The ceiling camera of a robot vacuum looks up through the robot's top and needs a cover that hides the electronics yet lets it see. Take the lens axis and the flat deck around it as the datum. The lens, 12 mm across, ends 4 mm above the deck. The cover stands on this deck and fills an opening in the top panel, whose upper face is 10.6 mm above the deck and falls to about 9.4 mm along the opening's front edge. The opening is a trapezium with edges 33.2 mm ahead of and behind the axis, 134.6 mm wide in front and 82.3 mm behind between its sharp corners, which are rounded with about 22 and 23 mm. Nothing may stand more than 11.6 mm above the deck. Hands and furniture will rub it. 100,000 are needed a year.

I mould it in smoked polycarbonate, which is dark enough to hide what lies below, clear enough for the camera, and tough under a hand.

The outline follows the opening with 0.2 mm of play. The part is a shallow cap: 2 mm side walls stand on the deck, and their foot takes adhesive tape, so no screw shows beside the lens. It is 11.2 mm high and its roof starts 8.6 mm up, which leaves 4.6 mm above the lens.

Over the camera, both faces of the roof are flat and parallel, 2 mm apart, so that they don't bend the picture. This field is sunk 0.6 mm below the border, and a flat object sliding across touches the border first. The outer edge is rounded with 1.2 mm. The gate sits at the foot, where the panel hides its mark.

CAD program (CadQuery, mm):

```python
"""Camera window.

x runs to the robot's rear and z up from the floor; the lens axis is at x = -114, y = 0 and the deck at z = DECK_TOP.
"""

from math import hypot
import cadquery as cq

DRAFT = 0.6
ROOT = 0.8
HEIGHT = 97
DECK_TOP = 85.4
WINDOW = [(-81, 41, 23), (-147, 67, 22)]  # corners and radii of the camera window


def window_plan(inset=0):
    (x0, y0, r0), (x1, y1, r1) = WINDOW
    lean = (y1 - y0) / (x0 - x1)
    a = (x0 - inset, y0 + inset * (lean - hypot(1, lean)))
    b = (x1 + inset, y1 - inset * (lean + hypot(1, lean)))
    return (
        cq.Sketch()
        .polygon([a, b, (b[0], -b[1]), (a[0], -a[1]), a])
        .vertices(">X")
        .fillet(r0 - inset)
        .reset()
        .vertices("<X")
        .fillet(r1 - inset)
        .reset()
    )


window = (
    cq.Workplane("XY", origin=(0, 0, DECK_TOP))
    .placeSketch(window_plan())
    .extrude(HEIGHT - 0.4 - DECK_TOP, taper=DRAFT)
    .faces(">Z")
    .edges()
    .fillet(1.2)
)

# the recess narrows downward from the top face
recess = (
    cq.Workplane(cq.Plane(origin=(0, 0, HEIGHT - 0.4), xDir=(1, 0, 0), normal=(0, 0, -1)))
    .placeSketch(window_plan(3.5))
    .extrude(0.6, taper=45)
)

cavity = (
    cq.Workplane("XY", origin=(0, 0, DECK_TOP))
    .placeSketch(window_plan(2))
    .extrude(HEIGHT - 3 - DECK_TOP, taper=DRAFT)
    .faces(">Z")
    .edges()
    .fillet(ROOT)
)

result = window.cut(recess).cut(cavity)
```
